This sheet closes the board side of a metal cage for 2 × 6 pluggable optical modules. It also earths the cage to the faceplate, and the modules to the cage.

- Datum: the cage's mouth, y = 0, and its centre line.
- Side walls: 85.25 apart inside, 0.25 thick, with notches 3.1 long at y = 6, 20, 32 and 44.
- Five partitions, 0.25 thick, at a pitch of 14.25. Each sends pins 0.96 wide through this sheet at y = 13, 26 and 39, and a tab 3 wide at y = 6.
- Faceplate: its window edge lies 0.5 outside this sheet, from y = 1.4 to 2.6. It is slid on from the front. Lands at the window's corners let the cage shift by 0.2 either way, so the 0.5 can become 0.3 or 0.7.
- Circuit board: flat against the outside from y = 11.4 back.
- A connector passes to the board from y = 48.8 back.
- Contacts to the faceplate at most 6 mm apart; one contact on each module.
- 8,000 a year.

Nickel silver, 0.25 thick, springs well and needs no plating to make contact, so the fingers can be lanced from the sheet itself. A progressive die does it all.

The plate is 85.25 wide and lies between the side walls, with four 3 mm tongues a side in their notches. It ends at y = 47, 1.8 short of the connector. Slots 0.3 wide pass the partitions' pins and tabs.

Each port has three fingers, 2.4 wide. The outer two rise 0.76 when free, and the window's edge presses them down to 0.5, with their crowns at y = 2.2. They are 8 apart, which leaves 5.6 between contacts. Their tips dip back towards the sheet, so the faceplate rides up them. The middle finger is turned round: it is rooted at the mouth and bends inwards, so a module slides along it and cannot catch its tip.

All finger slots end before y = 11.4, where the board would block them. The contact force depends on the preset, to be settled on samples. Without one, the outer crowns would overlap the window's edge by only 0.01, and lose it when the cage shifts. So the outer fingers are bent up a further 0.25 at their roots, and the model shows them free. They still touch across a gap of 0.7, with an overlap of 0.06, and their tips, 0.27 up, still pass under the edge at a gap of 0.3. There they have only 0.03 to spare, and the edge then presses them some 0.25 into the port, so the samples must also show that neither the faceplate nor a module catches them.

The model, in FreeCAD:

```python
"""Cage base."""

import FreeCAD as App
import Part
from FreeCAD import Vector

CAGE_T = 0.25
PORT_W = 14
COLUMNS = 6
PITCH = PORT_W + CAGE_T
CAGE_W = COLUMNS * PITCH + CAGE_T
BASE_L = 47
WINDOW_GAP = 0.5
COLUMN_X = [PITCH * (i - (COLUMNS - 1) / 2) for i in range(COLUMNS)]
WALL_X = [PITCH * (i - COLUMNS / 2) for i in range(COLUMNS + 1)]
CUT = 0.3  # width of slits and slots in the cage
TAIL_Y = (13, 26, 39, 52)
TAIL_W = 0.96
KEY_L = 3
TAB_Y = (6, 30, 52)
LEDGE_Y = (6, 20, 32, 44)
FINGER_W, FINGER_TIP, FINGER_CROWN, FINGER_ROOT = 2.4, 1.2, 2.2, 10.4  # earthing fingers: two of a port press on the faceplate, the middle one on the module
FINGER_X = [x + dx for x in COLUMN_X for dx in (-4, 4)]


def strip(path, t, r):
    """Section of a sheet t thick, bent along its middle line with the inner radius r."""
    points = [Vector(0, y, z) for y, z in path]
    runs = [(b - a).normalize() for a, b in zip(points, points[1:])]
    normals = [run.cross(Vector(1, 0, 0)) for run in runs]
    radius = r + t / 2

    # points of the middle line with their normals: the ends, and the start, middle and end of each bend
    line = [(points[0], normals[0])]
    for p, u, v, m, n in zip(points[1:-1], runs, runs[1:], normals, normals[1:]):
        setback = radius * (v - u).Length / (u + v).Length
        rise = radius * (2 / (u + v).Length - 1)
        line += [
            (p - u * setback, m),
            (p + (v - u).normalize() * rise, (m + n).normalize()),
            (p + v * setback, n),
        ]
    line.append((points[-1], normals[-1]))

    right = [p + n * (t / 2) for p, n in line]
    left = [p - n * (t / 2) for p, n in line][::-1]
    edges = []
    for side, other in ((right, left), (left, right)):
        for i in range(0, len(side) - 1, 3):
            edges.append(Part.LineSegment(side[i], side[i + 1]).toShape())
            if i + 3 < len(side):
                edges.append(Part.Arc(side[i + 1], side[i + 2], side[i + 3]).toShape())
        edges.append(Part.LineSegment(side[-1], other[0]).toShape())
    return Part.Face(Part.Wire(edges))


def bent(path, t, r, width):
    """A bent tongue along a path in y and z, centred on x = 0."""
    return strip(path, t, r).translated(Vector(-width / 2, 0, 0)).extrude(Vector(width, 0, 0))


FINGER_PATH = [(FINGER_ROOT + CUT, 0), (FINGER_ROOT, 0), (FINGER_CROWN, -WINDOW_GAP - 0.02), (FINGER_TIP, 0)]
PRESET = 0.25  # further rise of the outer crowns, bent at the root, so that they still press when the cage shifts
OUTER_PATH = FINGER_PATH[:2] + [(y, z - PRESET * (FINGER_ROOT - y) / (FINGER_ROOT - FINGER_CROWN)) for y, z in FINGER_PATH[2:]]
FINGER_SLOT = (FINGER_W + 2 * CUT, FINGER_ROOT - FINGER_TIP + 2.5 * CUT)


def add_fingers(part, finger, xs, slot_y):
    """Lances earthing fingers out of the floor, each in a slot centred on slot_y."""
    w, l = FINGER_SLOT
    slots = [Part.makeBox(w, l, 3 * CAGE_T, Vector(x - w / 2, slot_y - l / 2, -CAGE_T)) for x in xs]
    return part.cut(slots).fuse([finger.translated(Vector(x, 0, 0)) for x in xs])


floor_w = CAGE_W - 2 * CAGE_T
base = Part.makeBox(floor_w, BASE_L, CAGE_T, Vector(-floor_w / 2, 0, 0)).fuse(
    [Part.makeBox(CAGE_W, KEY_L, CAGE_T, Vector(-CAGE_W / 2, y - KEY_L / 2, 0)) for y in LEDGE_Y]
)
for places, length in ((TAIL_Y, TAIL_W), (TAB_Y[:1], KEY_L)):
    slot_l = length + 0.1
    base = base.cut(
        [
            Part.makeBox(CUT, slot_l, CAGE_T, Vector(x - CUT / 2, y - slot_l / 2, 0))
            for x in WALL_X[1:-1]
            for y in places
        ]
    )

tongue = bent(FINGER_PATH, CAGE_T, CAGE_T, FINGER_W)
outer_finger = (
    bent(OUTER_PATH, CAGE_T, CAGE_T, FINGER_W)
    .rotated(Vector(0, 0, 0), Vector(0, 1, 0), 180)
    .translated(Vector(0, 0, CAGE_T / 2))
)
# the middle finger has its root at the mouth and its crown in the port
middle_finger = tongue.rotated(Vector(0, 0, 0), Vector(0, 0, 1), 180).translated(
    Vector(0, FINGER_TIP + FINGER_ROOT, CAGE_T / 2)
)

base = add_fingers(base, outer_finger, FINGER_X, FINGER_ROOT + CUT - FINGER_SLOT[1] / 2)
base = add_fingers(base, middle_finger, COLUMN_X, FINGER_TIP - CUT + FINGER_SLOT[1] / 2)
result = base.removeSplitter()
Part.show(result)
```
